- Soft band low round each end of a robot; a pressure-sensitive safety edge is stuck to it.
- Datum: robot centre on the floor; y toward the end, z up.
- Behind it: a plastic cover about 3.8 mm inside an outline with corners R212 about (±134, 229) and an end bowed to y = 445. It leans 2°. It starts at y = 252; from there back to the skirts, the nearest thing behind the band is the edge of the frame's base plate, at x = ±339, z = 24 to 30.
- Above: the shell's lower rim at z = 50, on that outline, as far as y = 276; beyond that the cover stands bare above the band.
- Beside: side skirts end at y = 212.
- Safety edge: 14 high, from z = 21 to 35. Its lead, 3 mm, goes inward at y = 221, z = 32.5, on the left flank at one end of the robot and on the right at the other.
- Fixing points: steel sleeves, 6 mm in diameter, at z = 41, near (±334, 275) and (±78, 437), for M4 countersunk screws.
- Pushes of up to 0.8 kN; floor humps of 8 mm.
- 2,000 a year.

The band must follow a curved outline, give a smooth base for the adhesive edge and survive scraping. EPDM does that, but adhesives hold poorly on it: it must be cleaned of mould release and primed for EPDM before the edge is stuck on. Compression moulding makes the long, thin shape in a simple two-part mould, and the soft rubber peels off it past the pads on the back.

It stands from z = 20 to 49, which clears the floor's humps and leaves 1 mm under the shell. Its outside is upright and 1 mm proud of the shell, so knocks meet rubber first. Its back follows the cover's 2° lean, so the thickness runs from about 3.8 mm at the foot to 4.7 mm near the top. A 1.5 mm bevel finishes the upper edge.

Rubber would creep under a tight screw. The four holes are therefore 6 mm, to pass the steel sleeves that take the clamping force, and are countersunk for the heads. They lie above the safety edge, so the screws stay reachable. A 4 mm hole on each flank lets the same band serve either end; the lead uses one of them. The ends stop 1 mm from the skirts.

Cover and screws alone don't support the band everywhere. The last 39 mm at each end reach past the cover, where a push bends a plain band in by 4 mm, as far as the base plate, before it closes the safety edge. The back therefore has a pad there, 4 mm thick, from y = 213 to 251 and z = 24 to 30, which bears on that plate and lies just under the lead's hole. And the screws grip the sleeves, not the rubber: at each corner some 340 mm of soft band between two screws can sag and come away from the cover. Its back is therefore primed too, and stuck to the cover with thin double-sided tape. The band is laid on from the middle outward, and its ends are spread to bring the pads past the cover. A worn band has to be peeled off.

The model, in CadQuery:

```python
"""Bumper. The band that carries a safety edge."""

import math
import cadquery as cq


def sin(angle):
    return math.sin(math.radians(angle))


def cos(angle):
    return math.cos(math.radians(angle))


def tan(angle):
    return math.tan(math.radians(angle))


def polar(radius, angle):
    return radius * cos(angle), radius * sin(angle)


SIDES = (1, -1)  # right, left; also front, rear
SUNK = 2.24  # ISO 10642 head over thread
CORNER_X, CORNER_Y, CORNER_R, END_R = 134, 229, 212, 2300
END_ANGLE = math.degrees(math.asin(CORNER_X / (END_R - CORNER_R)))
NOSE_Y = CORNER_Y + END_R - (END_R - CORNER_R) * cos(END_ANGLE)
HEM_Z = 50
DRAFT, SKIN = 2, 3
FASCIA_INSET, FASCIA_Y = 3.8, 252
BUMPER_Z0, BUMPER_Z1, BUMPER_PROUD, BUMPER_EDGE = 20, 49, 1, 1.5
BUMPER_SCREW_Z, BUMPER_SCREW_ANGLE, BUMPER_SCREW_X = 41, 13, 78
BUMPER_SLEEVE_D = 6
EDGE_LEAD_Y, EDGE_LEAD_Z, EDGE_LEAD_HOLE = 221, 32.5, 4
SKIRT_HALF = 212
RAIL_INSET = FASCIA_INSET + SKIN + 0.2
BASE_Z, FLOOR_Z = 24, 30  # underside and top of the base plate, whose edge lies at RAIL_INSET


def plan(inset, z):
    """The plan outline at height z, so far inside the shell's hem."""
    last = 90 - END_ANGLE

    def corner(angle, sx, sy):
        x, y = polar(CORNER_R - inset, angle)
        return sx * (CORNER_X + x), sy * (CORNER_Y + y)

    outline = cq.Workplane("XY", origin=(0, 0, z)).moveTo(*corner(0, 1, -1))
    for s in SIDES:
        outline = (
            outline.lineTo(*corner(0, s, s))
            .threePointArc(corner(45, s, s), corner(last, s, s))
            .threePointArc((0, s * (NOSE_Y - inset)), corner(last, -s, s))
            .threePointArc(corner(45, -s, s), corner(0, -s, s))
        )
    return outline.close()


def lean(z):
    return (z - HEM_Z) * tan(DRAFT)


def banded(*levels):
    """A solid through plan outlines, each given as (inset, z)."""
    return cq.Workplane(obj=cq.Solid.makeLoft([plan(inset, z).val() for inset, z in levels], True))


def walls(inset, z0, z1):
    return banded((inset + lean(z0), z0), (inset + lean(z1), z1))


def front(length):
    """A block that takes in the front end, from the band's ends forward."""
    return cq.Workplane("XY", origin=(0, SKIRT_HALF + 1, 0)).box(1000, length, 200, centered=(True, False, True))


def bumper_screws(inset):
    """Places on the front end, so far inside the hem, that look outward."""
    swing = math.degrees(math.asin(BUMPER_SCREW_X / END_R))
    places = []
    for centre_x, centre_y, radius, angle in (
        (CORNER_X, CORNER_Y, CORNER_R, BUMPER_SCREW_ANGLE),
        (0, NOSE_Y - END_R, END_R, 90 - swing),
    ):
        x, y = polar(radius - inset, angle)
        for side in SIDES:
            places.append(cq.Plane(
                origin=(side * (centre_x + x), centre_y + y, BUMPER_SCREW_Z),
                xDir=(0, 0, 1),
                normal=(side * cos(angle), sin(angle), 0),
            ))
    return places


def end_pads():
    """Pads for the band's back, where its ends reach past the cover. They bear on the edge of the base plate."""
    return (
        plan(0, BASE_Z).extrude(FLOOR_Z - BASE_Z)  # starts inside the band, to join it
        .cut(plan(RAIL_INSET, BASE_Z - 1).extrude(FLOOR_Z - BASE_Z + 2))
        .intersect(front(FASCIA_Y - 1 - (SKIRT_HALF + 1)))
    )


def bumper_blank():
    return (
        banded((-BUMPER_PROUD, BUMPER_Z0), (-BUMPER_PROUD, BUMPER_Z1 - BUMPER_EDGE), (BUMPER_EDGE - BUMPER_PROUD, BUMPER_Z1))
        .cut(walls(FASCIA_INSET, BUMPER_Z0 - 1, BUMPER_Z1 + 1))  # the back, which is taped to the cover
        .intersect(front(500))
        .union(end_pads())
    )


# countersunk screw hole, its mouth at the origin
sleeve_r = BUMPER_SLEEVE_D / 2
head_r = 2 * SUNK
screw_hole = (
    cq.Workplane("XZ")
    .polyline([(0, 2), (head_r, 2), (head_r, 0), (sleeve_r, sleeve_r - head_r), (sleeve_r, -12), (0, -12)])
    .close()
    .revolve(360, (0, 0, 0), (0, 1, 0))
)

bumper = bumper_blank()
for place in bumper_screws(-BUMPER_PROUD):
    bumper = bumper.cut(cq.Workplane(obj=screw_hole.val().moved(cq.Location(place))))

# edge lead holes, through both ends of the band
bumper = bumper.cut(
    cq.Workplane("YZ", origin=(0, EDGE_LEAD_Y, EDGE_LEAD_Z))
    .circle(EDGE_LEAD_HOLE / 2)
    .extrude(CORNER_X + CORNER_R + BUMPER_PROUD + 1, both=True)
)

result = bumper
```
